The top of our steering servo's case closes the gear room and carries the mounting. Heights are from the case underside, x from mid-length.

It meets the middle case at 14.2 (40.5 x 20), whose deck rises inside to 15.7, 38.4 x 17.9. Four 1.7 screws come up at ±17.75, ±7.5 to 23.6. The horn turns above 29.5.

On the centre line:
- x -10.75: 6 x 10 x 3 bearing from 25.1, 113 N; 6.0 shaft through the roof. Gear radius 8.15 up to 22.4. Its dog, 2 wide, reaches 6.7 from 22.4 to 24.6, points to the near end at neutral and must stop at ±90 degrees against 0.91 N m.
- x 0.4: 3.5 x 1.2 bush, face at 25.0, 120 N; 1.97 pin up to 27.2. Wheel radius 7.64 up to 24.6.
- x 10.0: 1.97 pin up to 26.8, 50 N. Wheel radius 8.13 up to 19.1, its pinion up to 24.85.

M3 mounting screws sit on 49 x 10, seat at 20.1. A 0.2 label goes on top. Yearly need: 20,000.

Bearing, bush and pin must share one moulding to keep their centres, so I use PBT-GF30 in a two-plate mould. Its parting steps up under each tab, which avoids slides.

The bearing presses into a 9.97 mm seat in a 12.2 mm boss. Ribs 0.9 mm thick tie it to the two pin bosses. The bush spreads 120 N over 3.5 x 1.1 mm, about 31 MPa.

Two cored lugs stand against the side walls, with faces 1 mm past the output's axis. The 2 mm dog therefore lands flat at exactly 90 degrees. Stall puts about 160 N on 1.4 x 1.9 mm, roughly 60 MPa. The lugs are cut back to a 5.1 mm radius so that the bearing can pass.

Tabs 2.2 mm thick carry 4.5 mm holes. The case screws form their threads in 1.45 mm pilots, about 4.6 mm deep. A 0.4 mm recess protects the label's edges.

The model, in CadQuery:

```python
"""Upper case."""

import math
import cadquery as cq

CASE_L, CASE_W, CASE_H = 40.5, 20, 29
CORNER_R = 1
UPPER_SEAM = 14.2
SEAM_BREAK = 0.1
DRAFT, CORE_DRAFT, SHUT_DRAFT = 0.5, 0.75, 3
SHOULDER_Z, SHOULDER_R = 27, 0.25
CROWN_L, CROWN_W, CROWN_R, CROWN_SLOPE, CROWN_BLEND = 36.2, 19, 1.2, 12, 0.15
RECESS_X, RECESS_L, RECESS_W, RECESS_R, RECESS_DEPTH = 9.2, 14.4, 16, 0.7, 0.4
TAB_SPAN, TAB_W, TAB_Z, TAB_T, TAB_R = 55, 17.2, 20.1, 2.2, 1
MOUNT_D, MOUNT_PITCH_X, MOUNT_PITCH_Y = 4.5, 49, 10  # servo mount for 49 x 10 chassis posts
NOTCH_R, NOTCH_DEPTH = 2.8, 1
OPENING_D, OPENING_BREAK = 6.2, 0.1
MESH_2 = (0.3, 11, 53, 0.4, -0.4, 0.02)
MESH_4 = (0.5, 13, 31, 0.5, -0.2, 0.01)  # module, teeth, profile shifts, backlash; sets the axes 11.15 apart


def centres(mesh):
    return mesh[0] * ((mesh[1] + mesh[2]) / 2 + mesh[3] + mesh[4])


OUTPUT_FROM_END = 9.5
OUTPUT_X = OUTPUT_FROM_END - CASE_L / 2
CENTRE_X = OUTPUT_X + centres(MESH_4)
SECOND_X = CENTRE_X + centres(MESH_2)
WALL = 1
LAP_PLAY = 0.05
LEAD_IN = 0.3
NOOK_R, ROOT_R = 0.5, 0.3  # inside corners: upright, and at floors and ceilings
LEDGE_Z, CEILING_Z, BOSS_Z, RIB_Z = 25.8, 27.7, 25.1, 26.1
ATTIC_L, ATTIC_W, ATTIC_CORNER = 33.6, 16.4, 2.3
RIB_T, BRIDGE_W = 0.9, 7
SCREW_INSET = 2.5
SCREW_X, SCREW_Y = CASE_L / 2 - SCREW_INSET, CASE_W / 2 - SCREW_INSET
SCREW_FREE_D = 1.9
SCREW_PILOT_D = 1.45
PILOT_Z, PILOT_END_Z = 19, 25.6
UPPER_CORNER = 1.8
PIN_D, CENTRE_PIN_L, SECOND_PIN_L = 2, 12, 8
PIN_PLAY = 0.03
PIN_END_PLAY = 0.3
GEAR_PIN_D = PIN_D - PIN_PLAY  # the pins' diameter, and that of the second pin's seat
BUSH_D, BUSH_L, BUSH_PRESS, BUSH_PROUD, BUSH_BOSS_D = 3.5, 1.2, 0.04, 0.1, 5.6
LOWER_BUSH_Z = 15.2
SECOND_PIN_Z, SECOND_BOSS_D = 18.8, 4.4
UPPER_BEARING = (6, 10, 3)
RING_T, RING_RELIEF, SEAT_WALL = 0.55, 0.1, 1.1
CASE_SEAT_PRESS = 0.03
STOP_W = 2
LUG_Y, LUG_Z, LUG_L, LUG_GAP = 4.5, 22.7, 3.5, 0.1
LUG_CORE_Y, LUG_CORE_D = 7.9, 1.6


def slope(height, angle=DRAFT):
    return height * math.tan(math.radians(angle))


def rounded(length, width, radius):
    return cq.Sketch().rect(length, width).vertices().fillet(radius).reset()


def notched(length, width, corner, radius=NOOK_R):
    """A rectangle whose corners give way to the screws by corner."""
    x, y = SCREW_X + corner, SCREW_Y + corner
    return (
        cq.Sketch()
        .rect(length, width)
        .push([(-x, -y), (-x, y), (x, -y), (x, y)])
        .face(rounded(4 * corner, 4 * corner, corner), mode="s")
        .reset()
        .vertices(">X or <X or >Y or <Y")
        .fillet(radius)
        .reset()
    )


def room(wall, corner, z0, z1):
    """The two end sections of a drafted room, which is widest at z0."""
    return [
        notched(CASE_L - 2 * (wall + lean), CASE_W - 2 * (wall + lean), corner + lean).moved(cq.Location((0, 0, z)))
        for z, lean in ((z0, 0), (z1, slope(abs(z1 - z0), CORE_DRAFT)))
    ]


def level(z):
    return cq.Workplane("XY", origin=(0, 0, z))


# Skirt, shoulder and crown
case = (
    level(UPPER_SEAM)
    .placeSketch(rounded(CASE_L, CASE_W, CORNER_R))
    .extrude(SHOULDER_Z - UPPER_SEAM, taper=DRAFT)
    .faces("<Z").edges().chamfer(SEAM_BREAK)
    .faces(">Z").edges().fillet(SHOULDER_R)
)
crown = (
    level(SHOULDER_Z)
    .placeSketch(rounded(CROWN_L, CROWN_W, CROWN_R))
    .extrude(CASE_H - SHOULDER_Z, taper=CROWN_SLOPE)
)
crown_foot = cq.selectors.BoxSelector(
    (-CROWN_L / 2 - 0.05, -CROWN_W / 2 - 0.05, SHOULDER_Z - 0.05),
    (CROWN_L / 2 + 0.05, CROWN_W / 2 + 0.05, SHOULDER_Z + 0.05),
    boundingbox=True,
)
case = case.union(crown).edges(crown_foot).fillet(CROWN_BLEND)
recess = (
    level(CASE_H)
    .moveTo(RECESS_X, 0)
    .rect(RECESS_L, RECESS_W)
    .extrude(-RECESS_DEPTH)
    .edges("|Z").fillet(RECESS_R)
)
case = case.cut(recess)

# Mounting tabs; the wall under each is drafted the other way
notch_x = TAB_SPAN / 2 + NOTCH_R - NOTCH_DEPTH
tabs = (
    level(TAB_Z)
    .rect(TAB_SPAN, TAB_W)
    .extrude(TAB_T)
    .edges("|Z").fillet(TAB_R)
    .rarray(MOUNT_PITCH_X, MOUNT_PITCH_Y, 2, 2)
    .circle(MOUNT_D / 2)
    .cutThruAll()
    .pushPoints([(-notch_x, 0), (notch_x, 0)])
    .circle(NOTCH_R)
    .cutThruAll()
)
under_tab = TAB_Z - UPPER_SEAM - SEAM_BREAK
tab_wall = (
    level(TAB_Z - under_tab)
    .rect(CASE_L + SEAM_BREAK / 2, TAB_W + 2 * slope(under_tab, SHUT_DRAFT))
    .workplane(offset=under_tab)
    .rect(CASE_L + SEAM_BREAK / 2 + 2 * slope(under_tab), TAB_W)
    .loft()
)
case = case.union(tabs).union(tab_wall)

# Gear room
gear_room = (
    cq.Workplane("XY")
    .placeSketch(*room(WALL, UPPER_CORNER, UPPER_SEAM, LEDGE_Z))
    .loft(ruled=True)
    .faces(">Z").edges().fillet(ROOT_R)
)
attic = (
    level(LEDGE_Z)
    .placeSketch(notched(ATTIC_L, ATTIC_W, ATTIC_CORNER))
    .extrude(CEILING_Z - LEDGE_Z)
    .faces(">Z").edges().fillet(ROOT_R)
)
case = case.cut(gear_room).cut(attic)

# Bosses for the bearing and both pins, tied by ribs
_, outside, width = UPPER_BEARING
bridge_l = ATTIC_L / 2 + OUTPUT_X + LEAD_IN
bosses = (
    level(BOSS_Z)
    .moveTo(OUTPUT_X, 0).circle(outside / 2 + SEAT_WALL)
    .moveTo(CENTRE_X, 0).circle(BUSH_BOSS_D / 2)
    .moveTo(SECOND_X, 0).circle(SECOND_BOSS_D / 2)
    .extrude(CEILING_Z - BOSS_Z)
    .moveTo(OUTPUT_X - bridge_l / 2, 0).rect(bridge_l, BRIDGE_W)
    .extrude(CEILING_Z - BOSS_Z)
)
ribs = (
    level(RIB_Z)
    .pushPoints([(CENTRE_X, 0), (SECOND_X, 0)])
    .rect(RIB_T, ATTIC_W + WALL)
    .extrude(CEILING_Z - RIB_Z)
    .moveTo((OUTPUT_X + SECOND_X) / 2, 0).rect(SECOND_X - OUTPUT_X, RIB_T)
    .extrude(CEILING_Z - RIB_Z)
)
case = case.union(bosses).union(ribs)

# Bearing seat and shaft opening
bore, seat, relief, opening = (outside - CASE_SEAT_PRESS) / 2, BOSS_Z + width, outside / 2 - RING_T, OPENING_D / 2
bearing_seat = (
    cq.Workplane("XZ", origin=(OUTPUT_X, 0, 0))
    .polyline([
        (0, BOSS_Z), (bore + LEAD_IN, BOSS_Z), (bore, BOSS_Z + LEAD_IN), (bore, seat), (relief, seat), (relief, seat + RING_RELIEF),
        (opening, seat + RING_RELIEF), (opening, CASE_H - OPENING_BREAK), (opening + OPENING_BREAK, CASE_H), (0, CASE_H),
    ])
    .close()
    .revolve(360, (0, 0, 0), (0, 1, 0))
)
case = case.cut(bearing_seat)

# Stop lugs: cored blocks against the side walls that meet the dog flat on and let the bearing pass
lug_x = OUTPUT_X + (STOP_W + LUG_L) / 2
lug_outline = (
    cq.Sketch()
    .push([(lug_x, 0)])
    .rect(LUG_L, CASE_W - 2 * WALL)
    .rect(LUG_L, 2 * LUG_Y, mode="s")
    .reset()
    .push([(OUTPUT_X, 0)])
    .circle(outside / 2 + LUG_GAP, mode="s")
    .reset()
)
case = case.union(level(LUG_Z).placeSketch(lug_outline).extrude(CEILING_Z - LUG_Z, taper=-DRAFT))
for y in (-LUG_CORE_Y, LUG_CORE_Y):
    case = case.cut(
        cq.Solid.makeCone(
            LUG_CORE_D / 2, LUG_CORE_D / 2 - slope(LEDGE_Z - LUG_Z), LEDGE_Z - LUG_Z, cq.Vector(lug_x, y, LUG_Z)
        )
    )

# Seats for the bush and the second pin
centre_seat = level(BOSS_Z).moveTo(CENTRE_X, 0)
second_seat = level(BOSS_Z).moveTo(SECOND_X, 0)
case = (
    case
    .cut(centre_seat.circle((BUSH_D - BUSH_PRESS) / 2).extrude(BUSH_L - BUSH_PROUD))
    .cut(
        level(BOSS_Z)
        .moveTo(CENTRE_X, 0)
        .circle(PIN_D / 2 + LAP_PLAY)
        .extrude(LOWER_BUSH_Z + CENTRE_PIN_L + PIN_END_PLAY - BOSS_Z)
    )
    .cut(cq.Solid.makeCone(BUSH_D / 2 + LEAD_IN / 2, BUSH_D / 2 - LEAD_IN / 2, LEAD_IN, cq.Vector(CENTRE_X, 0, BOSS_Z)))
    .cut(second_seat.circle(GEAR_PIN_D / 2).extrude(SECOND_PIN_Z + SECOND_PIN_L + PIN_END_PLAY - BOSS_Z))
    .cut(cq.Solid.makeCone(GEAR_PIN_D / 2 + LEAD_IN, GEAR_PIN_D / 2, LEAD_IN, cq.Vector(SECOND_X, 0, BOSS_Z)))
)

# Stepped holes for the case screws
screw_hole = (
    cq.Workplane("XZ")
    .polyline([
        (0, UPPER_SEAM),
        (SCREW_FREE_D / 2 + slope(PILOT_Z - UPPER_SEAM), UPPER_SEAM),
        (SCREW_FREE_D / 2, PILOT_Z - LEAD_IN),
        (SCREW_PILOT_D / 2, PILOT_Z),
        (SCREW_PILOT_D / 2, PILOT_END_Z),
        (0, PILOT_END_Z),
    ])
    .close()
    .revolve(360, (0, 0, 0), (0, 1, 0))
)
for x in (-SCREW_X, SCREW_X):
    for y in (-SCREW_Y, SCREW_Y):
        case = case.cut(screw_hole.translate((x, y, 0)))

result = case
```
